Each drive wheel of a small mobile robot needs a shaft that carries the wheel's load in its own bearings and takes torque from a gearbox. Datum: the gearbox's output face, z outward, mm.

- Gearbox: hollow output, 14 bore, 5 mm keyway, usable from z -1.5 to -31. The recess round it has its floor at z -1.
- Bearings: two, 20 bore, at z 8 to 20 and 25.5 to 37.5. Inner rings are 27 outside.
- Wheel: 20 bore with a 6 mm keyway, hub from z 43 to 68, tread centred at z 63.
- Inner rings, spacers and hub must be clamped endwise as one stack from z 8 to 68.
- Room round the shaft inboard of the bearings: 32 diameter.
- Load: 286 N on the tread at full bump; 25 Nm peak, both ways.
- Quantity: 300 a year.

The torque end settles the material. The 14 mm stub has a keyseat 3 mm deep, which leaves an 11 mm core: 25 Nm / 261 mm³ = 96 MPa in shear. C45 takes that with about twice in hand. Key pressure in the gearbox is 3,570 N over 2 x 15 mm, 119 MPa. Bending is small: 286 N x 31.5 mm at the outer bearing gives 9 Nm, 11 MPa in 20 mm.

The shaft is turned in two chuckings, then both keyseats are milled. A 26 mm collar from z 1 to 8 backs the first inner ring without reaching past its 27 mm edge, and stands 2 mm off the gearbox's recess. The bearing seat is k6, for a light press. The wheel seat is f7, so a worn wheel comes off by hand.

The outer end stops at z 67, 1 mm inside the hub's face, and is tapped M8. A washer there presses on the hub and not on the shaft, and so clamps the whole stack.

The model, in build123d:

```python
"""Axle."""

from functools import cache
from build123d import *

UP = (0, 0, 1)
RIGHT = (1, 0, 0)
UNDER = (Align.CENTER, Align.CENTER, Align.MAX)
WHEEL_W = 40
TRACK = 390
FACE_X = 132
WHEEL_IN = (TRACK - WHEEL_W) / 2 - FACE_X
WEB_OUT = WHEEL_IN + 25
WHEEL_BEARING, SPACER_L = (20, 42, 12, 27), 5.5  # 6004: bore, outside, width, inner ring
LIP_Z = WHEEL_IN - SPACER_L
BEARING_Z = (LIP_Z - 2 * WHEEL_BEARING[2] - SPACER_L, LIP_Z - WHEEL_BEARING[2])
COLLAR_Z = 1  # the axle's collar stands 2 off the floor of the gearbox's recess
STUB_END, AXLE_END, AXLE_TAP = -30, WEB_OUT - 1, 20
AXLE_OUTSIDE = [(6.5, STUB_END), (6.99, STUB_END + 0.5), (6.99, COLLAR_Z), (12.5, COLLAR_Z), (13, COLLAR_Z + 0.5), (13, BEARING_Z[0]), (10.005, BEARING_Z[0]), (10.005, LIP_Z), (9.98, LIP_Z + 1), (9.98, AXLE_END - 1), (9, AXLE_END)]  # 14 f7, 20 k6, then 20 f7
WHEEL_KEY, STUB_KEY = (6, 20, 3.5, WHEEL_IN + 12), (5, 20, 3, -16)  # DIN 6885: width, length, depth in the shaft, middle
KEYSEATS = [(WHEEL_KEY, WHEEL_BEARING[0] / 2), (STUB_KEY, 7)]  # each with its shaft's radius


def outline(points, plane=Plane.XY):
    """A closed outline through (x, y) or (x, y, corner radius)."""
    with BuildSketch(plane) as sketch:
        Polygon(*[p[:2] for p in points], align=None)
        for x, y, *radius in points:
            if radius:
                fillet(sketch.vertices().sort_by_distance((x, y, 0))[0], radius[0])
    return sketch.sketch


def turned(outside, inside=None):
    """Half the section of a round piece, from its outside and inside as (radius, z)."""
    return outline([*outside, *(inside or [(0, outside[0][1]), (0, outside[-1][1])])[::-1]], Plane.XZ)


def bore(places, d, depth):
    """Holes that go down from each place."""
    with Locations(*places):
        Cylinder(d / 2, depth, align=UNDER, mode=Mode.SUBTRACT)


@cache
def make_axle():
    with BuildPart() as part:
        revolve(turned(AXLE_OUTSIDE))
        bore([(0, 0, AXLE_END)], 8, AXLE_TAP)
        for (w, length, depth, z), r in KEYSEATS:
            with BuildSketch(Plane((r - depth, 0, z), x_dir=UP, z_dir=RIGHT)):
                SlotOverall(length, w)
            extrude(amount=w, mode=Mode.SUBTRACT)
    return part.part


result = make_axle()
```
